The frame joins all units of a 100 g quadcopter. Datum: floor under the middle; x forward, y left, z up, in mm.

- Motors: on z 23.5, 59 out at 45° to x; two M2 screws from below on a 9 mm circle, in line with the radius; 4 mm hole under the shaft. Lift 0.57 N each.
- Control board: M2 threads 18 from the middle on both axes.
- Canopy: M2 threads at x ±27, on z 23.5.
- Cell holder: 77 × 20.8, centred at x −4.5, against z 20.5; M2 threads at x 13.5 and −22.5. Solder tabs 3 wide rise at x 32.4 and −41.4.
- Camera: 14 wide, M2 thread each side, pivot at x 47.5, z 11, back 6 behind it. Tilts from level to 25° up, with stops; its wires rise behind it.
- Converter board: 18 long, 14 wide, centred at x 46, glued on z 23.5.
- The cell touches the floor; the front needs footing.
- Nose tip: 25 N upward.
- Sun, 35 °C; 200 a year.

Flat mounts above and below, plus a camera and footing under the nose, suit one printed piece. ASA stands sun and heat. With the deck on the bed, the arms bend along their layers.

The plate fills the 3 mm between holder and motors and takes 3 mm inserts. Each arm splits into two struts, which lift loads to only about 2.4 MPa. An opening under the control board removes about 1.8 g of solid plastic.

The nose is 18.6 mm wide. Its weakest section is at the canopy's front thread, where 15.6 × 3 mm remains; 25 N at the tip, 27.5 mm ahead, gives 29 MPa there. Printed ASA yields at about 40 MPa, and at about 30 MPa in hot sun, so the nose holds, with little to spare. For this the arms' windows start 23 mm out and 7.8 mm to each side. From 19 and 10.3 mm they would leave only 15.6 mm at the control board's front thread as well, 36.5 mm from the tip; the 39 MPa there would put the nose about a quarter short in hot sun. The shorter windows cost about 0.9 g of solid plastic. The wire window starts where the cheeks begin to stiffen the plate. The tail is forked round the rear tab.

The cheeks are 2 mm thick and clear the camera by 0.3 mm, with raised pads at the pivot to clamp it. Two-faced ribs stop it level and at 25°. The feet spread to 42 mm, leaning 41° from vertical, so they print without support.

The model, in CadQuery:

```python
"""Main frame."""

import math
import cadquery as cq

ARM = 59  # middle of the craft to a rotor axis
ARMS = {"front left": 45, "rear left": 135, "rear right": 225, "front right": 315}
DECK = 23.5  # top of the frame above the floor
PLATE = 3
UNDER = DECK - PLATE
ARM_W = 8
ARM_TIP = 7.5  # beyond the rotor axis
ARM_EDGE = [(16.7, 16.7), (26, 8.8), (34.5, 6), (44, 4.3), (52, ARM_W / 2)]  # along and across the arm, from the waist out
ARM_WINDOW = [(23, 7.8), (30, 4.5), (42, 1.6)]  # starts far enough out to keep the plate wide at the board's front insert, for the nose's load
ARM_WINDOW_R = 1.5
BAY = 31  # opening under the control board
BAY_CORNER = 29  # across its cut corners
BAY_FRONT = 7  # ahead of this the plate is whole, and carries the nose and the holder's front insert
NOSE = 54.5
NOSE_W = 18.6
NOSE_WINDOWS = [(35, 42), (44, 52)]  # both lie between the cheeks, which stiffen their rails; the first passes the camera's wires
NOSE_WINDOW_W = 12
TAB_SLOT_X, TAB_SLOT_W = 31, 4.6  # round the holder's minus tab; the nose's root beside it bears some 25 N at the cheeks' tips
TAIL = -43
TAIL_W = 17
TAIL_FORK = -30.5  # the holder's plus tab and its lead rise in the fork
TAIL_FORK_W = 13
CORNER_R = 1.5
CHEEK_LOW = 1.6
CHEEK_PLAY, PIVOT_PLAY, PIVOT_PAD_D = 0.3, 0.05, 5  # a side, to the camera; its screws draw the pads at the pivot against it
CHEEK_RAKE = 1.3  # the front edge leans back by so much at the bottom
FOOT_X = 34.8
FOOT_T = 2.8
FOOT_SPAN = 42
FOOT_H = 14
FOOT_BAR = 1.7
TOE = 0.6
STOP_T = 1.5  # tilt stops inside the cheeks
STOP_LOW = 5
LEAD_IN = 0.4
M2_CLEAR = 2.3
SUNK_D = 4.5
INSERT_D = 3
CAMERA_SCREW_SUNK = 0.4  # it then enters its thread by one diameter
LUG_X = 27
BOARD_HOLES = 25.5
BOARD_TURN = 45
BOARD_SCREW_R = BOARD_HOLES / math.sqrt(2)
MOTOR_PCD = 9
SHAFT_HOLE = 4
PIVOT_X, PIVOT_Z = 47.5, 11
TILT_MOST = 25
CAMERA_W = 14
CAMERA_BACK = 6
HOLDER_X = -4.5
HOLDER_HOLES = 36


def sin(degrees):
    return math.sin(math.radians(degrees))


def cos(degrees):
    return math.cos(math.radians(degrees))


def mirrored(points):
    return [(u, -v) for u, v in points]


def arm_sketch():
    """One arm along x, from the middle of the craft: two struts that meet in the motor's pad."""
    tip = ARM + ARM_TIP
    outline = (
        cq.Workplane()
        .moveTo(0, 0)
        .lineTo(*ARM_EDGE[0])
        .spline(ARM_EDGE[1:], tangents=[(1, -1), (1, 0)], includeCurrent=True)
        .lineTo(tip - ARM_W / 2, ARM_W / 2)
        .tangentArcPoint((tip, 0), relative=False)
        .mirrorX()
    )
    near, middle, far = mirrored(ARM_WINDOW)
    opening = (
        cq.Workplane()
        .moveTo(*ARM_WINDOW[0])
        .threePointArc(ARM_WINDOW[1], ARM_WINDOW[2])
        .threePointArc((ARM_WINDOW[-1][0] + ARM_WINDOW_R, 0), far)
        .threePointArc(middle, near)
        .close()
    )
    window = cq.Sketch().face(opening.val()).vertices("<X").fillet(ARM_WINDOW_R).reset()
    return cq.Sketch().face(outline.val()).face(window, mode="s")


def cheek():
    """The left camera cheek with its pivot pad, its tilt stop and its foot."""
    inside, outside = CAMERA_W / 2 + CHEEK_PLAY, NOSE_W / 2
    stop_x, stop_back = PIVOT_X - CAMERA_BACK, FOOT_X + FOOT_T
    ridge = PIVOT_Z - CAMERA_BACK * sin(TILT_MOST / 2) / cos(TILT_MOST / 2)
    stop_top = ridge + (stop_x - stop_back) * cos(TILT_MOST) / sin(TILT_MOST)
    wall = (
        cq.Workplane("XZ", origin=(0, inside, 0))
        .polyline([(FOOT_X, CHEEK_LOW), (NOSE - CHEEK_RAKE, CHEEK_LOW), (NOSE, UNDER), (FOOT_X, UNDER)])
        .close()
        .extrude(inside - outside)
        .faces("<Z").edges(">X").fillet(CORNER_R)
        .faces("<Y").edges(">X").chamfer(LEAD_IN)
    )
    pad = (
        cq.Workplane("XZ", origin=(PIVOT_X, inside, PIVOT_Z))
        .circle(PIVOT_PAD_D / 2 + LEAD_IN)
        .extrude(CHEEK_PLAY - PIVOT_PLAY, taper=60)
    )
    stop = (
        cq.Workplane("XZ", origin=(0, inside, 0))
        .polyline([(stop_back, STOP_LOW), (stop_x, STOP_LOW), (stop_x, ridge), (stop_back, stop_top)])
        .close()
        .extrude(STOP_T)
    )
    slope = (FOOT_H - TOE) / (FOOT_SPAN / 2 - outside)
    top = FOOT_H - FOOT_BAR * (slope + math.hypot(1, slope))
    post = outside + FOOT_BAR
    foot = (
        cq.Workplane("YZ", origin=(FOOT_X, 0, 0))
        .polyline([(inside, 0), (FOOT_SPAN / 2, 0), (FOOT_SPAN / 2, TOE), (outside, FOOT_H), (inside, FOOT_H)])
        .close()
        .polyline([(post, FOOT_BAR), (post + (top - FOOT_BAR) / slope, FOOT_BAR), (post, top)])
        .close()
        .extrude(FOOT_T)
    )
    sink = CAMERA_SCREW_SUNK + (SUNK_D - M2_CLEAR) / 2
    screw = (
        cq.Workplane("XY", origin=(PIVOT_X, outside, PIVOT_Z))
        .polyline([
            (0, 0),
            (SUNK_D / 2, 0),
            (SUNK_D / 2, -CAMERA_SCREW_SUNK),
            (M2_CLEAR / 2, -sink),
            (M2_CLEAR / 2, -outside),
            (0, -outside),
        ])
        .close()
        .revolve(360, (0, 0, 0), (0, 1, 0))
    )
    return wall.union(pad).union(stop).union(foot).cut(screw)


def block(back, front, width):
    """A piece of the plate's thickness, from back to front along x."""
    return cq.Workplane(origin=(back, 0, UNDER)).box(front - back, width, PLATE, centered=(False, True, False))


def window(back, front, width, radius):
    return block(back, front, width).edges("|Z").fillet(radius)


SIDES = (1, -1)
BOARD_SCREWS = [(BOARD_SCREW_R * cos(angle), BOARD_SCREW_R * sin(angle)) for angle in range(0, 360, 90)]
HOLDER_SCREWS = [(HOLDER_X + side * HOLDER_HOLES / 2, 0) for side in SIDES]
CANOPY_SCREWS = [(side * LUG_X, 0) for side in SIDES]
INSERTS = BOARD_SCREWS + HOLDER_SCREWS + CANOPY_SCREWS

arm, left = arm_sketch(), cheek()
arms = cq.Sketch()
for angle in ARMS.values():
    arms = arms.face(arm, angle=angle)
arms = arms.clean()

bay = (
    cq.Workplane(origin=(0, 0, UNDER))
    .rect(BAY, BAY)
    .extrude(PLATE)
    .rotate((0, 0, 0), (0, 0, 1), BOARD_TURN)
    .intersect(block(-BAY_CORNER / 2, BAY_FRONT, BAY_CORNER))
    .edges("|Z")
    .fillet(CORNER_R)
)

frame = (
    cq.Workplane(origin=(0, 0, UNDER))
    .placeSketch(arms)
    .extrude(PLATE)
    .union(block(0, NOSE, NOSE_W))
    .union(block(TAIL, 0, TAIL_W))
    .cut(bay)
)
for back, front in NOSE_WINDOWS:
    frame = frame.cut(window(back, front, NOSE_WINDOW_W, CORNER_R))
frame = (
    frame
    .cut(window(TAB_SLOT_X, sum(NOSE_WINDOWS[0]) / 2, TAB_SLOT_W, CORNER_R / 2))
    .cut(window(2 * TAIL - TAIL_FORK, TAIL_FORK, TAIL_FORK_W, CORNER_R))
)
frame = (
    frame.faces(">Z")
    .workplane(origin=(0, 0, DECK))
    .polarArray(ARM, ARMS["front left"], 360, len(ARMS))
    .hole(SHAFT_HOLE)
    .polarArray(ARM - MOTOR_PCD / 2, ARMS["front left"], 360, len(ARMS))
    .hole(M2_CLEAR)
    .polarArray(ARM + MOTOR_PCD / 2, ARMS["front left"], 360, len(ARMS))
    .hole(M2_CLEAR)
    .pushPoints(INSERTS)
    .hole(INSERT_D)
)

result = frame.union(left).union(left.mirror("XZ"))
```
